Please design the wall that holds liquid epoxy round a diode chip until it cures, and insulates the diode afterwards.

It stands on a copper hexagon, 17.1 across flats, whose top is the datum here. A round spigot on the hexagon, 13.8 in diameter and 0.6 high, locates it, and a bead of glue seals the joint. A spanner must still go on the hexagon from above. The epoxy is filled to 7.9 above the datum. A live 3 mm pin rises through the middle, and its lead crosses at 14.8, so stay below 13.

Between pin and hexagon we need 6.3 mm of creepage over the surface. Copper and epoxy reach 150 °C in service, and the whole diode spins in cooling air. 120,000 a year.

A plain open tube is enough, since the epoxy closes the top. PPS with 40% glass stands 150 °C and flows into a thin wall.

The outside is 16 mm at the foot, 0.55 mm inside the hexagon's flats, so a spanner passes. The bore is 14.1 there, which leaves 0.15 mm a side round the spigot for the glue bead. The height of 8.2 puts the rim 0.3 above the epoxy. From pin to hexagon the surface path is 5.5 across the epoxy, about 1.4 over the rim and 7.9 down the outside: about 14.8 mm.

Inside and outside both narrow upward by 0.5°, so the wall stays 0.95 thick throughout, and the core draws out through the foot. The outer rim has a 0.3 radius. The tube is gated at its foot.

CAD program (OpenSCAD, mm):

```openscad
// Case. z = 0 is the underside of the hexagon, 2.4 below the datum, so the foot is at z = 2.4.

$fn = 96;

HEX_H = 2.4;
SPIGOT_D = 13.8;
CASE_D = 16;
CASE_TOP = 10.6;
CASE_DRAFT = 0.5;
CASE_RIM_R = 0.3;
CASE_BORE = SPIGOT_D + 0.3;  // room for the bead that seals its foot

module case() {
    h = CASE_TOP - HEX_H;
    rim_x = CASE_D / 2 - CASE_RIM_R / cos(CASE_DRAFT)
            - (h - CASE_RIM_R) * tan(CASE_DRAFT);
    rim_steps = 16;

    translate([0, 0, HEX_H])
        rotate_extrude()
            polygon(concat(
                [[CASE_BORE / 2, 0], [CASE_D / 2, 0]],
                // rounded rim, tangent to the drafted wall and the top
                [for (i = [0 : rim_steps])
                    let (a = CASE_DRAFT + (90 - CASE_DRAFT) * i / rim_steps)
                    [rim_x + CASE_RIM_R * cos(a),
                     h - CASE_RIM_R + CASE_RIM_R * sin(a)]],
                [[CASE_BORE / 2 - h * tan(CASE_DRAFT), h]]
            ));
}

case();
```
